Design the core of a padded footboard on a treatment chair's leg rest.

- Datum: the pad's centre. The pad is 340 wide and 200 high, with 30 mm corners, and is upholstered on both faces; the cover is 1 mm thick.
- Two steel rods, 17.7 mm in diameter, carry the board and slide in the leg rest. Their axes lie 100 mm either side of the middle, 125 mm below the datum.
- Midway between them, at the same height, a gas spring ends in an M8 stud, 8 mm long.
- Feet push with up to 1,000 N along the rods, at worst on the pad's upper edge.
- The part below the pad stays visible, and is splashed and wiped.
- Keep it light: it hangs at the chair's far end. 600 a year.

The push on the upper edge acts 225 mm above the rods: 225 Nm. The weakest line is the one through the rod and spring holes, where 206 mm of width remain. In 8 mm plate this gives 2,197 mm³ and 102 MPa, well within S355. Eight millimetres also gives the M8 stud its full thread.

The outline is the pad's less 1 mm all round for the cover. A tongue 250 mm wide runs down past the pad to take the rods, whose holes have 0.3 mm of play for welding.

Solid, the plate would weigh 4.8 kg. Nine upright slots of 130 x 22 mm take out 1.6 kg. They run in the direction of bending, so the strips between them still carry: 140 mm of width sees 93 MPa. The foam covers them.

It is laser cut and tapped, welded to the rods in a jig, and zinc plated with them.

CAD program (OpenSCAD, mm):

```openscad
// Foot plate.

$fn = 96;

SIDES = [-1, 1];
THICK = 8;
WELD_PLAY = 0.3;
SLIM_TUBE = [30, 30, 2];
DEPTH = SLIM_TUBE[1];  // of the seat, back and leg frames
SKIN = 1;
LEG_Z = -8;
LEG_FRAME_Z = LEG_Z - DEPTH / 2;
FOOT_Z = 102;
FOOT_PAD = [340, 200, 18, 30, 12];
FOOT_ROD_D = 17.7;
FOOT_ROD_Y = 100;
// the width that takes the rods; lightening slots, their pitch and number
FOOT_TONGUE = 250;
FOOT_VENT = [130, 22];
FOOT_VENTS = [32, 9];
VENTS_UP = 15;

drop = LEG_FRAME_Z - FOOT_Z;
ROD_HOLES = [for (s = SIDES) [s * FOOT_ROD_Y, drop]];

module rounded_rect(size, r) {
    offset(r = r)
        square([size[0] - 2 * r, size[1] - 2 * r], center = true);
}

module pad() {
    rounded_rect([FOOT_PAD[0] - 2 * SKIN, FOOT_PAD[1] - 2 * SKIN], FOOT_PAD[3] - SKIN);
}

module tongue() {
    translate([0, (drop - DEPTH) / 2])
        rounded_rect([FOOT_TONGUE, -drop], 10);
}

module vents() {
    for (i = [0 : FOOT_VENTS[1] - 1])
        translate([(i - (FOOT_VENTS[1] - 1) / 2) * FOOT_VENTS[0], VENTS_UP])
            hull()
                for (s = SIDES)
                    translate([0, s * (FOOT_VENT[0] - FOOT_VENT[1]) / 2])
                        circle(d = FOOT_VENT[1]);
}

module rod_holes() {
    for (p = ROD_HOLES)
        translate(p)
            circle(d = FOOT_ROD_D + WELD_PLAY);
}

module middle_hole() {
    translate([0, drop])
        circle(d = 8);
}

rotate([90, 0, 0])
    linear_extrude(height = THICK, center = true)
        difference() {
            union() {
                pad();
                tongue();
            }
            vents();
            rod_holes();
            middle_hole();
        }
```
